- Job: lines the pivot on which a small drone's arm folds by hand through 60°.
- Datum: the pivot's axis and the face of the aluminium tongue that holds the bush.
- Tongue: 12 mm thick, with a 6.00 mm hole right through. One bush enters from each face.
- Lock notches in the tongue's edge come to within 4.8 mm of the axis.
- Pin: hardened, ground stainless steel, 3.98 mm, turning in both bushes.
- The arm's fork stands 0.5 mm off the tongue's face and must not rub on the tongue.
- Load: a landing tips the pin with 6.9 N·m, shared over the tongue's full thickness.
- Outdoors, in rain, with little care.
- 800 a year.

The pin tips in its hole, so pressure peaks at the tongue's faces: 6 × 6.9 / (0.004 × 0.012²) = 72 MPa. Movement is slow and rare, which suits phosphor bronze against a hardened pin.

The bush is turned from bar, with seat and bore cut in one chucking so that they run true. The outside is 6.03 mm, a 0.03 press in the hole. The bore is made 4.03 because pressing closes it to about 4.01, which leaves the pin 0.03 of play. A 0.3 mm chamfer leads the bush in.

The body is 5.8 mm long, so two of them leave 0.4 mm between their ends and both flanges seat. The flange keeps the fork off the aluminium; at 0.4 mm thick it leaves 0.1 mm of running gap. Its 9 mm diameter stops 0.3 mm short of the notches.

The model, in FreeCAD:

```python
"""Hinge bush. Bronze: a landing presses its edge with 72 MPa"""

import FreeCAD as App
import Part
from FreeCAD import Vector

BUSH_SEAT, BUSH_PRESS, BUSH_BORE, BUSH_LENGTH, BUSH_FLANGE_D, BUSH_FLANGE = 6, 0.03, 4.03, 5.8, 9, 0.4  # pressing closes the bore to 4.01


def turn(profile):
    """Revolves an outline of radii and heights about the z axis."""
    points = [Vector(x, 0, z) for x, z in profile]
    face = Part.Face(Part.makePolygon(points + points[:1]))
    return face.revolve(Vector(0, 0, 0), Vector(0, 0, 1), 360)


r, bore = (BUSH_SEAT + BUSH_PRESS) / 2, BUSH_BORE / 2
result = turn([(bore, -BUSH_LENGTH), (r - 0.3, -BUSH_LENGTH), (r, 0.3 - BUSH_LENGTH), (r, 0), (BUSH_FLANGE_D / 2, 0), (BUSH_FLANGE_D / 2, BUSH_FLANGE), (bore, BUSH_FLANGE)])
Part.show(result)
```
